At the tip of each drone arm, two motors sit back to back on plates, one above and one below the arm's tube. We need a part for each flank of this box, which ties the middles of the two plates together.

Take the tube's axis as datum. The plates' edges lie in one upright plane, 42 mm from the axis, and each has an M4 thread at its middle, 79 mm above or below the datum. Bulkheads stand at both ends, with 70 mm between them, and the box is 170 mm high. The tube's surface comes within 7 mm of the plane.

Bulkheads carry the main loads; allow for one motor's thrust of 0.95 kN shared between both flanks. Every gram counts at the arm's tip. Outdoor use, 640 a year.

Two threads in one plane and a light load call for a flat sheet: 3 mm 7075, laser cut and anodised. No bending or machining is needed.

It measures 69.4 x 169 mm. That leaves 0.3 mm to each bulkhead, so the sheet drops in after the box is screwed together and never sets its size. Two 4.5 mm holes, 158 mm apart, take the M4 screws.

Mass matters most here, so two windows of 46 x 42 mm and a smaller one of 36 x 18 mm are cut out. They save about 37 g of 99 g a sheet. Beside a large window 23.4 mm of width remains, or 70 mm². Half the thrust, 475 N, gives a mean pull of only 7 MPa there. The strip above the window bears more, since the screw pulls at its middle and bends it. Taken as a beam that rests on the strips beside the window, 57.7 mm apart, it gets 475 x 57.7 / 4 = 6,850 N mm. Its 17.5 x 3 mm, less the screw's hole, have a section modulus of 114 mm³, so the stress is 60 MPa, an eighth of the yield strength of about 480 MPa. Window corners are rounded by 8 and 6 mm against cracks from vibration.

The part in OpenSCAD (millimetres):

```openscad
// Pod side: x runs along the tube and y up, from the sheet's middle; z = 0 lies on the plates' edges, 42 mm from the tube's axis.

$fn = 96;

CLEAR_4 = 4.5;  // ISO 273, medium
POD_W = 94;
POD_H = 170;
BULKHEAD_T = 12;
PLATE_L = POD_W - 2 * BULKHEAD_T;
PLATE_T = 12;
PLATE_Z = POD_H / 2 - PLATE_T / 2;
SIDE_T = 3;
SIDE_WINDOW = [46, 42];
SIDE_WINDOW_Z = 46;

module rounded_rectangle(size, r) {
    offset(r = r)
        square([size[0] - 2 * r, size[1] - 2 * r], center = true);
}

module pod_side() {
    linear_extrude(height = SIDE_T)
        difference() {
            rounded_rectangle([PLATE_L - 0.6, POD_H - 1], 2);
            for (y = [-SIDE_WINDOW_Z, SIDE_WINDOW_Z])
                translate([0, y])
                    rounded_rectangle(SIDE_WINDOW, 8);
            rounded_rectangle([SIDE_WINDOW[0] - 10, 18], 6);
            for (y = [-PLATE_Z, PLATE_Z])
                translate([0, y])
                    circle(d = CLEAR_4);
        }
}

pod_side();
```
